A disk drive's inner cover must hold helium for the days of test and rework before a second cover is welded on. Design the seal under it.

Datum: drive centreline (x) and connector end (y), in mm.
- Cover: 98.6 x 144, y 1.5 to 145.5, flat where you seal. It stops 0.7 above a machined ledge.
- A wall bounds the ledge at x ±49.5 and at y 1.3 and 145.7.
- The platter room, radius 48.1 about (0, 95), cuts into the ledge and leaves only 1.4 beside the platters. Elsewhere the ledge is at least 1.5 wide, and it reaches at least 4.8 inward from the centre of each of the four screws below.
- Cover screws at (±45, 6) and (±45, 67) sit in dimples 5.8 wide. Keep these four outside the sealed line. All other screws are inside it and sealed separately.

The cover may come off and go back on during rework. Plan for 2,000,000 a year.

The 1.4 mm beside the platters settles the section. A bead 0.8 mm wide leaves 0.3 mm to the wall and 0.3 mm to the platter room, which takes its bulge when it is squeezed.

Free height is 0.9 mm in a 0.7 mm gap: a squeeze of 0.2 / 0.9 = 22%. Between the screws the bead lifts the thin cover by about 0.09 mm, which leaves 0.11 / 0.9 = 12%. That is still enough to follow small errors in the ledge. Both lower edges are rounded by 0.3 mm, so the bead begins to seal at a low force.

The line runs at x ±49.2 along the sides and steps in to ±41.3 round each of the four screws. It clears their dimples by at least 0.6 mm, and these screws need no seals of their own.

Soft EPDM suits a dry gas and a light cover. The loop is moulded in one piece, so it has no joint to leak. Its flat top is glued to the cover, so it keeps its line and comes off and goes back on with the cover. Helium does pass slowly through rubber, which is acceptable for a seal that only has to last until the weld.

The model, in CadQuery:

```python
"""Gasket."""

import math

import cadquery as cq

GASKET_W, GASKET_H = 0.8, 0.9
GASKET_SIDE = [(41.3, 1.7, 1.5), (41.3, 9.5, 3.6), (49.2, 9.5, 1.5), (49.2, 63.3, 1.5), (41.3, 63.3, 3.6), (41.3, 70.7, 3.6),
               (49.2, 70.7, 1.5), (49.2, 145.3, 3.2)]


def outline(corners):
    """Closed outline of square corners (x, y, radius), each rounded to its own radius."""
    points = [cq.Vector(x, y) for x, y, _ in corners]
    sketch = cq.Workplane("XY")
    for i, (_, _, r) in enumerate(corners):
        corner = points[i]
        back = (points[i - 1] - corner).normalized()
        ahead = (points[(i + 1) % len(points)] - corner).normalized()
        start = corner + back * r
        middle = corner + (back + ahead) * (r * (1 - math.sqrt(0.5)))
        end = corner + ahead * r
        sketch = sketch.moveTo(start.x, start.y) if i == 0 else sketch.lineTo(start.x, start.y)
        sketch = sketch.threePointArc((middle.x, middle.y), (end.x, end.y))
    return sketch.close()


corners = GASKET_SIDE + [(-x, y, r) for x, y, r in GASKET_SIDE[::-1]]
opening = outline(corners).offset2D(-GASKET_W).extrude(GASKET_H)

result = (
    outline(corners)
    .extrude(GASKET_H)
    .cut(opening)
    .faces("<Z")
    .edges()
    .fillet(0.3)
)
```
